- Visible shell of a pool cleaner: a hood, and an arch over its leaning tube. No fasteners may show.
- Datum: floor under the suction mouth; x forward, z up, mm.
- Stands on the frame's foot, top z 32.2, x -49 to 74, y ±47. Notches for 3.5 x 13 screws from below at (16, ±42) and (60, ±39); heads bear at z 29.5.
- The frame's tongue, 59 wide, fills the middle of the hood's deck at z 48.
- The tube, 55 across, leans 45 degrees forward from (0, 0, 42). The frame's liner closes the arch toward it, through x -6.5, z 84; x 5, z 133.5; x 41, z 176; and x 85, z 187.5.
- Two weights lie on the foot round those screw points, tops at z 38.2; hold them down.
- The base's sprung catch, 30 wide, has its back at x -64 and its button top at z 54.5. Its 1.1 mm barb, 14 wide, hooks rearward at z 45.4 and pulls down with 41 N.
- Trapped air must escape from the arch.
- Chlorine, full sun.
- 20,000 a year.

The cover is seen from above and lies in the sun, so it is ASA, injection moulded in one piece with a 2.6 mm wall. All fixing is from below. Four bosses, 7.4 mm across, stand on the foot and take about 10 mm of screw thread each. Gussets 1.5 mm thick on the bosses end at z 38.2 and clamp the weights.

A window of 10 x 30.6 mm in the hood's back clears the button. Under it a ledge, 32 mm wide and 2.4 mm thick, takes the barb: 41 N over 1.1 x 14 mm is 2.7 MPa. The wall is cut away in front of the ledge, so that the sprung arm stands free. Two angle ribs nearby stand on the foot and bear the catch's pull, which would otherwise bend the hood's back.

Three slots, 1.3 mm wide, on each side of the arch, about 167 mm up, let out only the air below them. Air above them leaves by the arch's open front end, but the upper edge of that end is at z 211 and the crown's inside reaches z 216, so a bubble 5 mm deep would stay. A hole 8 mm across at x 95, the crown's highest point, lets it out. The flanks carry panels 0.6 mm proud. The deck and the hood's front are crowned for draft.

The part in FreeCAD (millimetres):

```python
"""Cover."""

import math
import FreeCAD as App
import Part
from FreeCAD import Vector

DRAFT = 0.6
SLOPE = math.tan(math.radians(DRAFT))
PLAY = 0.2
BASE_Z = 27
BASE_T = 2.5
BASE_TOP = BASE_Z + BASE_T
CATCH_W = 30
CATCH_WINDOW = (-65.4, -55.4)
CATCH_X = -63.8
CATCH_LEDGE = 45.4
LEDGE_W, LEDGE_L, LEDGE_T = 32, 4, 2.4  # the ledge under the hood's window
LEDGE_TOP = CATCH_LEDGE - PLAY
PILOT_D = 2.8
BOSS_D = 7.4
SCREWS = [(x, side * y) for x, y in ((16, 42), (60, 39)) for side in (-1, 1)]
COVER_ROWS = [
    (-92, 27, 0, 97, 79, 2.1, 28), (-91, 33, 0, 96, 78, 2.1, 28), (-86.5, 39, 0, 91, 75.5, 2.1, 28),
    (-77.5, 43.5, 0, 82, 71, 2.2, 27), (-66.5, 47, 0, 70, 64, 2.3, 25), (-59.5, 50.5, 0, 62, 57.5, 2.5, 20),
    (-55, 56, 1, 57, 52, 2.7, 12), (-53.3, 65, 3, 54, 47.5, 2.9, 6), (-52.4, 78, 7, 53, 43.5, 3, 2),
    (-50.4, 96, 12, 51, 39, 3.1, 0), (-44.5, 116, 18, 47, 34.5, 3.3, 0), (-35, 137, 25, 42, 31, 3.5, 0),
    (-21.5, 157, 32, 38, 28.5, 3.7, 0), (-4.5, 175.5, 39, 35, 27.5, 4, 0), (15.5, 191.5, 47, 33, 27.5, 4.3, 0),
    (45.5, 208, 57, 31, 28.5, 4.7, 0), (75.5, 216.5, 66, 29, 30, 5, 0), (95, 218.5, 73, 27, 31, 5.5, 0),
    (104, 216.5, 76, 25, 31, 5.5, 0), (113, 211, 78, 22, 31, 5.5, 0)]
COVER_WALL, FLANK_LEAN, RELIEF = 2.6, 2, 0.6
HOOD_FRONT, DECK_Z, DECK_FROM, DECK_GAP, CROWN_W = 76, 47.5, 10, 30, 70
FLANK_EDGE = [(15, DECK_Z), (3, 52.2), (-2.5, 63), (-4, 84), (-1, 109), (7.5, 132), (21.5, 154), (42.5, 174), (74, 189.5), (99, 194.5)]
NOSE = [(108.5, 205), (103, 220)]
PANEL_BACK = [(-27, 60), (-31.5, 82), (-32, 104), (-27, 129), (-15, 154), (0, 171), (26, 191), (56, 204.5), (95, 212)]
PANEL_FRONT = [(-7.5, 60), (-9, 84), (-6.5, 108), (2, 133), (17.5, 157), (40, 178.5), (73, 194.5), (96, 199.5)]
PANEL_NOSE, PANEL_FOOT = (102, 206), (-17, 57)
VENTS, VENT_AT, VENT_TILT, VENT_PITCH, VENT_W, VENT_DEPTH, VENT_Y = 3, (-13.5, 167), 42, 4, 1.3, 6.5, 13
BLEED_X, BLEED_Z, BLEED_D = 95, 214, 8  # the hole at the crown's highest point, cut from just under its inside
SEAM_FROM, SEAM_TO, SEAM_W = 40, 98, 1
FOOT_T = 3
BOSS_Z = BASE_TOP + FOOT_T - (SCREWS[-1][1] - BOSS_D / 2) * SLOPE
BALLAST_Y = 31
BALLAST_T = 6
BALLAST_Z = BASE_TOP + FOOT_T - BALLAST_Y * SLOPE
GUSSET_L, GUSSET_T = 13, 1.5
REST_X, REST_Y, REST_L, REST_W, REST_T, REST_H = -45, 30, 13, 8, 1.2, 35
REST_Z = BASE_TOP + FOOT_T - REST_Y * SLOPE


def rectangle(x, y, z, length, width):
    """Corners of a level rectangle round a centre, counterclockwise."""
    return [Vector(x + i * length / 2, y + j * width / 2, z) for i, j in ((-1, -1), (1, -1), (1, 1), (-1, 1))]


def tapered(points, height, taper):
    """A level, square-cornered outline raised by height; it narrows upwards, or widens if taper is negative."""
    up, grow, top = Vector(0, 0, 1), -height * math.tan(math.radians(taper)), []
    for a, b, c in zip(points[-1:] + points[:-1], points, points[1:] + points[:1]):
        turn = (b - a).normalize() + (c - b).normalize()
        top.append(b + turn.cross(up) * grow + up * height)
    return Part.makeLoft([Part.makePolygon(p + p[:1]) for p in (points, top)], True, True)


def upright(points, y):
    """Points of a side view, placed at y."""
    return [Vector(x, y, z) for x, z in points]


def arc(points):
    return Part.Arc(*points).toShape()


def spline(points):
    curve = Part.BSplineCurve()
    curve.interpolate(points)
    return curve.toShape()


def blend(rows, count):
    """Rows at even steps, on curves that pass through the given ones and never overshoot them."""
    steps = [math.dist(a[:2], b[:2]) for a, b in zip(rows, rows[1:])]
    rates = [[(v - u) / h for u, v in zip(a, b)] for a, b, h in zip(rows, rows[1:], steps)]
    slopes = [rates[0], *([2 * p * q / (p + q) if p * q > 0 else 0 for p, q in zip(a, b)] for a, b in zip(rates, rates[1:])), rates[-1]]
    starts, out = [0], []
    for step in steps:
        starts.append(starts[-1] + step)
    for i in range(count):
        run = i * starts[-1] / (count - 1)
        k = max(j for j in range(len(steps)) if starts[j] <= run)
        t, h = (run - starts[k]) / steps[k], steps[k]
        out.append([(1 + 2 * t) * (1 - t) ** 2 * a + t * (1 - t) ** 2 * h * p + t * t * (3 - 2 * t) * b + t * t * (t - 1) * h * q
                    for a, b, p, q in zip(rows[k], rows[k + 1], slopes[k], slopes[k + 1])])
    return out


def cover_section(x, z, tilt, depth, half, fullness, narrowing):
    """Points round one row of the cover: along one flank, round the back and along the other."""
    lean, side = math.tan(math.radians(FLANK_LEAN)), []
    for angle in range(5, 91, 5):
        c, s = math.cos(math.radians(angle)), math.sin(math.radians(angle))
        reach = (abs(c) ** fullness + s ** fullness) ** (-1 / fullness)
        side.append((depth * (1 - reach * c), (half - lean * depth * reach * c) * reach * s))
    side += [(depth + d, half + lean * d - narrowing * (d / 80) ** 2) for d in (depth * k / 11 for k in range(1, 14))]
    plane = App.Placement(Vector(x, 0, z), App.Rotation(Vector(0, 1, 0), tilt))
    return [plane.multVec(Vector(d, y, 0)) for d, y in [*((d, -y) for d, y in reversed(side)), (0, 0), *side]]


def cover_body(inset=0):
    """Arch and hood as one smooth solid, or what lies that far under their skin."""
    grid = [cover_section(*row) for row in blend(COVER_ROWS, 52)]
    wires, last = [], len(grid) - 1
    for i, row in enumerate(grid):
        points = []
        for j, point in enumerate(row):
            along = grid[min(i + 1, last)][j] - grid[max(i - 1, 0)][j]
            around = row[min(j + 1, len(row) - 1)] - row[max(j - 1, 0)]
            inward = around.cross(along).normalize() * inset
            if i in (0, last):
                out = (row[0] - row[len(row) // 2]).cross(row[-1] - row[0]).normalize() * (1 if i else -1)
                inward = inward + out * (inset / 2 - inward.dot(out))
            points.append(point + inward)
        curve = Part.BSplineCurve()
        curve.interpolate(Points=points, Parameters=[float(k) for k in range(len(points))])
        wires.append(Part.Wire([curve.toShape(), Part.makeLine(points[-1], points[0])]))
    return Part.makeLoft(wires, True, False, False, 8)


def cover_opening():
    """All that is cut from the cover's front, seen from the side."""
    outline = [NOSE[-1], (NOSE[-1][0], 240), (180, 240), (180, 15), (HOOD_FRONT, 15), (HOOD_FRONT, DECK_Z), FLANK_EDGE[0]]
    edges = Part.makePolygon(upright(outline, -100)).Edges
    edges.append(arc(upright(FLANK_EDGE[:3], -100)))
    edges.append(spline(upright(FLANK_EDGE[2:], -100)))
    edges.append(arc(upright([FLANK_EDGE[-1], *NOSE], -100)))
    opening = Part.Face(Part.Wire(edges)).extrude(Vector(0, 200, 0))
    # the deck and the hood's end are crowned, for draft
    deck = [(-CROWN_W, 0), (CROWN_W, 0), (CROWN_W, DECK_Z), (0, DECK_Z + CROWN_W * SLOPE), (-CROWN_W, DECK_Z), (-CROWN_W, 0)]
    deck = Part.Face(Part.makePolygon([Vector(0, y, z) for y, z in deck])).extrude(Vector(HOOD_FRONT + 2, 0, 0))
    end = [(0, -CROWN_W), (HOOD_FRONT, -CROWN_W), (HOOD_FRONT + CROWN_W * SLOPE, 0), (HOOD_FRONT, CROWN_W), (0, CROWN_W), (0, -CROWN_W)]
    end = Part.Face(Part.makePolygon([Vector(x, y, 0) for x, y in end])).extrude(Vector(0, 0, DECK_Z + 2))
    return opening.cut(deck.common(end))


def cover_skin():
    """The cover's outside, as a solid."""
    # panels: they stand proud of the flanks
    outline = Part.Wire([
        spline(upright(PANEL_BACK, -70)),
        arc(upright([PANEL_BACK[-1], PANEL_NOSE, PANEL_FRONT[-1]], -70)),
        spline(upright(PANEL_FRONT, -70)),
        arc(upright([PANEL_FRONT[0], PANEL_FOOT, PANEL_BACK[0]], -70))])
    panels = Part.Face(outline).extrude(Vector(0, 140, 0)).common(cover_body(-RELIEF))
    # seam: along the crown
    seam = Part.makeBox(SEAM_TO - SEAM_FROM, SEAM_W, 30, Vector(SEAM_FROM, -SEAM_W / 2, PANEL_FRONT[-1][1]))
    seam = seam.cut(cover_body(RELIEF))
    return cover_body().fuse(panels).cut(cover_opening()).cut(seam)


def cover_room():
    """The hollow under the cover, round its deck, its four screw bosses, its two rests and the catch's ledge."""
    room = cover_body(COVER_WALL)
    room = room.cut([Part.makeBox(120, 60, 10, Vector(DECK_FROM, y, DECK_Z - COVER_WALL)) for y in (-DECK_GAP - 60, DECK_GAP)])

    height = DECK_Z - BOSS_Z - 2
    room = room.cut([Part.makeCone(BOSS_D / 2, BOSS_D / 2 + height * SLOPE, height, Vector(x, y, BOSS_Z)) for x, y in SCREWS])

    # gussets, which clamp the ballast
    gusset_z = BALLAST_Z + BALLAST_T
    room = room.cut([tapered(rectangle(x, y, gusset_z, GUSSET_T, GUSSET_L), DECK_Z - gusset_z - 2, -DRAFT) for x, y in SCREWS])

    # rests
    corners = [(-REST_L, 0), (0, 0), (0, REST_W), (-REST_T, REST_W), (-REST_T, REST_T), (-REST_L, REST_T)]
    rest = tapered([Vector(REST_X + x, REST_Y + y, REST_Z) for x, y in corners], REST_H, -DRAFT)
    room = room.cut([rest, rest.mirror(Vector(0, 0, 0), Vector(0, 1, 0))])

    # ledge
    ledge_x, ledge_z = CATCH_X - PLAY, LEDGE_TOP - LEDGE_T
    ledge = tapered(rectangle(ledge_x - LEDGE_L / 2, 0, ledge_z, LEDGE_L, LEDGE_W), LEDGE_T + 1, -DRAFT)
    # the way for the catch's arm, before the ledge; it starts inside the ledge, which then bounds it
    way = tapered(rectangle(ledge_x + LEDGE_L / 4, 0, ledge_z, 1.5 * LEDGE_L, LEDGE_W), LEDGE_T, DRAFT)
    room = room.fuse(way).cut(ledge)

    return room.fuse([Part.makeCone(PILOT_D / 2 + 0.07, PILOT_D / 2 - 0.08, DECK_Z - BOSS_Z - 2.8, Vector(x, y, BOSS_Z))
                      for x, y in SCREWS])


def cover_holes():
    """The vents and the crown's hole, which let the air out of the arch, and the window for the catch."""
    holes = []
    for side in (-1, 1):
        place = App.Placement(Vector(VENT_AT[0], side * VENT_Y, VENT_AT[1]),
                              App.Rotation(Vector(0, 1, 0), VENT_TILT) * App.Rotation(Vector(1, 0, 0), -90 * side))
        for i in range(VENTS):
            vent = tapered(rectangle(0, (i - (VENTS - 1) / 2) * VENT_PITCH, 0, 2 * VENT_DEPTH, VENT_W), 15, -2)
            holes.append(vent.transformed(place.toMatrix()))
    holes.append(tapered(rectangle(sum(CATCH_WINDOW) / 2, 0, LEDGE_TOP, CATCH_WINDOW[1] - CATCH_WINDOW[0], CATCH_W + 0.6), 15, -DRAFT))
    # the crown's hole
    holes.append(Part.makeCone(BLEED_D / 2, BLEED_D / 2 + 10 * SLOPE, 10, Vector(BLEED_X, 0, BLEED_Z)))
    return holes


cover = cover_skin().cut(cover_holes()).cut(cover_room())

result = cover.removeSplitter()
Part.show(result)
```
